Each front suspension arm of our concrete-levelling vehicle is a ladder: two side bars joined by a cross web. You have the side bar; we need 1,200 a year.

It swings on one pin at the frame and carries the wheel upright on another, 107 mm further out. At each pin it houses a bronze bush, 16 mm outside and 8 mm long, and beside it a lip seal, also 16 mm outside and 3 mm long. The web is 6 mm thick and is welded to the bar's inner face between 32 and 86 mm from the frame pin.

When one wheel runs into formwork under full drive, a bar is pulled or pushed with 3 kN. A spring strut can press on the web with 580 N, 63 mm out, shared by two bars. Slurry and grit are constant.

Twelve hundred flat bars a year suit laser cutting, and the loads suit plain S235. The thickness follows from what the bores must hold: an 8 mm bush and a 3 mm seal need 11 mm, so the bar is 12 mm thick.

The outline is a slot shape, 26 mm high with round ends centred on the pins. That leaves 5 mm of steel around each 16 mm bore. Across a bore the section is 10 x 12 mm, and 3 kN gives 25 MPa. The strut's share, 290 N a bar, bends it at about 6 MPa.

Both ends are the same, so a bar fits either way round and on either side of the ladder. The bores are finished in pairs after the web is welded in, because weld shrinkage would otherwise put the pins out of line.

The model, in build123d:

```python
"""Arm bar."""

import math
from build123d import *

X, Y, Z = Vector(1, 0, 0), Vector(0, 1, 0), Vector(0, 0, 1)
ARM_LONG = 107
ARM_BUSH = 16
BAR_T = 12
BAR_HIGH = 26


def at(x, y, z, up=Z, along=None):
    """A place whose z axis is up and whose x axis is along."""
    return Plane((x, y, z), along or (Y if abs(up.X) > 0.9 else X), up).location


def outline(points):
    """A flat face through (x, y) or (x, y, corner radius)."""
    corners = []
    for before, point, after in zip(points[-1:] + points, points, points[1:] + points[:1]):
        p, r = Vector(*point[:2]), point[2] if len(point) > 2 else 0
        a, b = (Vector(*before[:2]) - p).normalized(), (Vector(*after[:2]) - p).normalized()
        half = math.radians(a.get_angle(b)) / 2
        corners.append((p + a * (r / math.tan(half)), p + (a + b).normalized() * (r / math.sin(half) - r), p + b * (r / math.tan(half))) if r else (p,))
    edges = []
    for corner, following in zip(corners, corners[1:] + corners[:1]):
        if len(corner) == 3:
            edges.append(Edge.make_three_point_arc(*corner))
        if (following[0] - corner[-1]).length > 1e-6:
            edges.append(Edge.make_line(corner[-1], following[0]))
    face = Face(Wire(edges))
    return face if face.normal_at().Z > 0 else -face


def lathe(points):
    """A half section through (radius, z), to revolve about z."""
    return Plane.XZ * outline(points)


def cut_holes(face, spots, section):
    """Cuts a hole of that (radius, depth) section into the piece being built, at each spot of face."""
    tool = Solid.revolve(lathe([(0, 0), *((r, -depth) for r, depth in section), (0, -section[-1][1])] if section[-1][0] else [(0, 0), *((r, -depth) for r, depth in section)]), 360, Axis.Z)
    add([face * Pos(*spot) * tool for spot in spots], mode=Mode.SUBTRACT)


def drill(face, spots, d, depth):
    cut_holes(face, spots, [(d / 2, 0), (d / 2, depth)])


with BuildPart() as bar:
    with BuildSketch():
        with Locations((ARM_LONG / 2, 0)):
            SlotCenterToCenter(ARM_LONG, BAR_HIGH)
    extrude(amount=BAR_T)
    drill(at(0, 0, BAR_T), [(0, 0), (ARM_LONG, 0)], ARM_BUSH, BAR_T)

result = bar.part
```
